- Reinforces the open end of a crane's main boom, where the first telescopic section slides out. Datum: the boom's axis, at its end face.
- Boom: welded box, outside 93 mm wide and 124 mm high, wall 6 mm.
- Four plastic slide pads line the inside. Each has a lip that lies on the end face and reaches 21 mm outward from the inner wall. An M6 screw holds it 13 mm from that wall, in the middle of each side, and needs 9 mm of thread.
- The lower pad presses down with about 30 kN.
- Hydraulic cylinders 50 mm across pass by: two above, with axes 112 mm up, and one beside, with its axis 92 mm out. Cable ties 1.5 mm thick, round one upper cylinder and the one beside, pass too.
- Used outdoors.
- One per machine, 60 yearly.

An open box end spreads under the pad's load, so I close it with a ring. It is laser-cut from 25 mm S355 and welded round the boom, flush with its end. The seam on the front is ground flush, as the pads' lips lie across it. The window is 93.4 x 124.4 mm, which leaves little to fill. But 0.2 mm a side is less than a welded box and a laser cut this thick vary by, so the end of the box, with its seams, is ground until the ring slips on.

The ring's rim is 16 mm wide, so it measures 125 x 156 mm outside. With the 6 mm wall that gives each pad's lip a full seat: the lip needs 21 mm and finds 22 mm. The top edge then lies 9 mm under the upper cylinders, and the side edge 4.5 mm from the one beside. The cable ties pass with 7.5 and 3 mm to spare.

Four M6 holes are tapped 12 mm deep in the front face. They are blind, so no drill breaks through the back. Nearly 4 mm of steel remain between thread and window.

The model, in FreeCAD:

```python
"""Boom collar. Z = 0 is its back; the boom's end face lies at Z = 25, and +Y is up."""

import math
import FreeCAD as App
import Part
from FreeCAD import Vector

PITCH = {3: 0.5, 4: 0.7, 5: 0.8, 6: 1, 8: 1.25, 10: 1.5, 12: 1.75, 16: 2, 20: 2.5}
BOOM_W, BOOM_H, BOOM_T = 93, 124, 6
COLLAR_T = 25
COLLAR_RIM = 16
PAD_SCREW = 13


def rounded_block(x0, y0, x1, y1, height, r):
    """A block on Z = 0 with rounded upright edges."""
    block = Part.makeBox(x1 - x0, y1 - y0, height, Vector(x0, y0, 0))
    upright = [e for e in block.Edges if e.BoundBox.ZLength > height / 2]
    return block.makeFillet(r, upright)


def drill(shape, points, d, depth, point=None):
    """Holes down from the points; a blind one may end in the drill's point of this angle."""
    for p in points:
        hole = Part.makeCylinder(d / 2, depth, p - Vector(0, 0, depth))
        if point:
            tip = d / 2 / math.tan(math.radians(point / 2))
            hole = hole.fuse(Part.makeCone(0, d / 2, tip, p - Vector(0, 0, depth + tip)))
        shape = shape.cut(hole)
    return shape


def tap(shape, points, m, depth, pitch=None):
    """Blind tapped holes; the core drill goes three pitches deeper."""
    pitch = pitch or PITCH[m]
    shape = drill(shape, points, m, depth)
    return drill(shape, points, m - pitch, depth + 3 * pitch, point=140)


def mouth(shape, r):
    """Cuts a collar's window, whose top edge lies on the section, and taps the holes of its four pad screws. Its corners have the radius r."""
    w, top, low = BOOM_W / 2 + 0.2, BOOM_H / 2, -BOOM_H / 2 - 0.4
    shape = shape.cut(rounded_block(-w, low, w, top, COLLAR_T, r))
    y, z = (outside / 2 - BOOM_T + PAD_SCREW for outside in (BOOM_W, BOOM_H))
    points = [Vector(px, py, COLLAR_T) for px, py in [(0, -z), (0, z), (-y, 0), (y, 0)]]
    return tap(shape, points, 6, 12)


x, y = BOOM_W / 2 + COLLAR_RIM, BOOM_H / 2 + COLLAR_RIM
collar = rounded_block(-x, -y, x, y, COLLAR_T, 12)
collar = mouth(collar, 0.6)

result = collar
Part.show(result)
```
